A conical ABS shroud, 2.5 mm thick, surrounds the fixed tube of a camera column and is screwed to it at two places on this level. A piece is needed at each to bridge the gap, so that tightening the screw doesn't dent the shroud. From the column's axis, the round tube's face is 90 mm out and has an M4 thread right through its 5.5 mm wall. The shroud's inner face is 125.8 mm out at the same height, where its wall leans inward by 4.9° and has an 8.5 mm hole on the screw's axis. The piece must stay with the shroud when that is taken off. It carries only the shroud's weight and handling; 160 a year.

Shape decides the process here: one end has to match a leaning cone, and the other is flat. Printing makes both at no extra cost. The material is ABS, like the shroud, so the two can be cemented together and come off as one.

It is a solid round post, 14 mm across and about 36 mm long. Its outer end is cut to the cone with 0.05 mm left for the cement. It prints standing on the flat end, which gives a clean face. On the round tube that face bears along its middle and stands 0.3 mm off at its edges, which is enough for so light a load.

An 8.5 mm bore continues the shroud's hole and lets the head of an M4 screw, 7 mm across, pass right down to a 3 mm floor with a 4.5 mm hole. The screw therefore clamps only that floor to the tube, and neither the long post nor the shroud's wall is squeezed. An M4 × 8 screw gets 5 mm of thread.

The model, in OpenSCAD:

```openscad
// Lower shroud boss. Cemented behind a screw's hole, it reaches from the wall to the fixed tube.

$fn = 96;

FIXED_R = 90;
FLARE_Z = 360;
SHROUD_R0 = 138;
SHROUD_TOP = 572;
SHROUD_R1 = 120;
SHROUD_T = 2.5;
SHROUD_SCREW_Z = [474, 552];
SHROUD_SEAT_R = FIXED_R + 3;
SHROUD_BOSS_D = 14;
eps = 0.01;

function shroud_r(z) = SHROUD_R0 + (SHROUD_R1 - SHROUD_R0) * (z - FLARE_Z) / (SHROUD_TOP - FLARE_Z);

// A round bar along x, from radius r0 to r1 of the shroud.
module radial_cylinder(d, r0, r1, z) {
    translate([r0, 0, z])
        rotate([0, 90, 0])
            cylinder(d = d, h = r1 - r0);
}

// The space within the cone's wall between two depths.
module shroud_layer(z0, z1, outer) {
    translate([0, 0, z0])
        cylinder(r1 = shroud_r(z0) - outer, r2 = shroud_r(z1) - outer, h = z1 - z0, $fn = 720);
}

z = SHROUD_SCREW_Z[0];

difference() {
    intersection() {
        radial_cylinder(SHROUD_BOSS_D, FIXED_R, SHROUD_R0, z);
        shroud_layer(z - SHROUD_BOSS_D, z + SHROUD_BOSS_D, SHROUD_T + 0.05);
    }
    // the screw head's bore, down to its seat
    radial_cylinder(8.5, SHROUD_SEAT_R, SHROUD_R0, z);
    // the screw's hole
    radial_cylinder(4.5, FIXED_R - eps, SHROUD_SEAT_R + eps, z);
}
```
